Inside a vacuum interrupter, this screen catches the arc's metal vapour before it can coat the ceramic tube. It touches only the tube, on a metallised ledge whose upper edge is 62 mm in diameter; above that edge, the datum, a cone opens at 15° to the axis up to the 66 mm bore. The screen is lowered in from above. The contacts, 46 mm across, part between 24 and 13 mm below the datum. A live hood 49 mm across begins 2 mm above the datum when closed and rises 11 mm. Keep 6 mm from both when the contacts are open, since the screen floats at half of up to 85 kV. The lower end's shield begins 61.5 mm below the datum. 30,000 a year are wanted.

Copper takes the arc's heat well and draws easily, so the screen is a deep-drawn copper tube with a 1.5 mm wall. It is 66 mm long and reaches about 25 mm past the contact gap below and 29 mm above, and its foot stays nearly 12 mm from the lower end's shield.

The lower part is 61 mm outside, to pass the 62 mm ledge, which leaves 6 mm to the contacts. At that width it would come within 4.5 mm of the hood, so the upper part widens to 64.5 mm and keeps 6.25 mm. The step between them is a 15° shoulder that sits on the ledge's cone, centres the screen and is brazed there.

A sharp edge would concentrate the field, so both rims are turned fully round after trimming, and the surface is electropolished.

CAD program (FreeCAD, mm):

```python
"""Vapour shield. Its foot stands on z = 0; the datum, the ledge's upper edge, is at z = 49.8."""

import math
import FreeCAD as App
import Part
from FreeCAD import Vector

FLANGE_H = 12
NECK_H = 14
ENVELOPE_H = 127
LEDGE_BORE = 62
LEDGE_LAND = 2
LEDGE_ANGLE = 15
FOIL_T = 0.3
FIXED_CAP_H = 29
SHIELD_D, SHIELD_TOP_D, SHIELD_T, SHIELD_R = 61, 64.5, 1.5, 4  # vapour shield
SHIELD_Z, SHIELD_H = 70, 66
FIXED_CAP_Z = FLANGE_H + NECK_H
ENVELOPE_Z = FIXED_CAP_Z + FIXED_CAP_H + FOIL_T
LEDGE_Z = ENVELOPE_Z + (ENVELOPE_H + LEDGE_LAND) / 2
LEDGE_RISE = 1 / (2 * math.tan(math.radians(LEDGE_ANGLE)))  # for each mm of diameter


def shield_line():
    """The middle of the vapour shield's wall, from rim to rim. Its shoulder lies on the envelope's ledge."""
    narrow, wide = (SHIELD_D - SHIELD_T) / 2, (SHIELD_TOP_D - SHIELD_T) / 2
    knee = (LEDGE_Z - SHIELD_Z - (LEDGE_BORE - SHIELD_D) * LEDGE_RISE
            + SHIELD_T / 2 * math.tan(math.radians(LEDGE_ANGLE / 2)))
    return [Vector(narrow, 0, SHIELD_T / 2), Vector(narrow, 0, knee),
            Vector(wide, 0, knee + (SHIELD_TOP_D - SHIELD_D) * LEDGE_RISE),
            Vector(wide, 0, SHIELD_H - SHIELD_T / 2)]


def bend(centre, radius, start, end):
    """An arc in the XZ plane, between two angles in degrees."""
    points = []
    for angle in (start, (start + end) / 2, end):
        a = math.radians(angle)
        points.append(centre + Vector(radius * math.cos(a), 0, radius * math.sin(a)))
    return Part.Arc(*points).toShape()


def wall_side(line, offset):
    """One side of the wall, from bottom to top, at a radial offset from its middle line."""
    bottom, knee, shoulder, top = line
    tangent = SHIELD_R * math.tan(math.radians(LEDGE_ANGLE / 2))
    low = bend(knee + Vector(SHIELD_R, 0, -tangent), SHIELD_R - offset, 180, 180 - LEDGE_ANGLE)
    high = bend(shoulder + Vector(-SHIELD_R, 0, tangent), SHIELD_R + offset, -LEDGE_ANGLE, 0)
    out = Vector(offset, 0, 0)
    return [
        Part.LineSegment(bottom + out, low.valueAt(low.FirstParameter)).toShape(),
        low,
        Part.LineSegment(low.valueAt(low.LastParameter), high.valueAt(high.FirstParameter)).toShape(),
        high,
        Part.LineSegment(high.valueAt(high.LastParameter), top + out).toShape(),
    ]


line = shield_line()

edges = wall_side(line, SHIELD_T / 2) + wall_side(line, -SHIELD_T / 2)
edges.append(bend(line[0], SHIELD_T / 2, 180, 360))  # round rims
edges.append(bend(line[-1], SHIELD_T / 2, 0, 180))
profile = Part.Face(Part.Wire(Part.sortEdges(edges)[0]))
wall = profile.revolve(Vector(0, 0, 0), Vector(0, 0, 1), 360)

result = wall
Part.show(result)
```
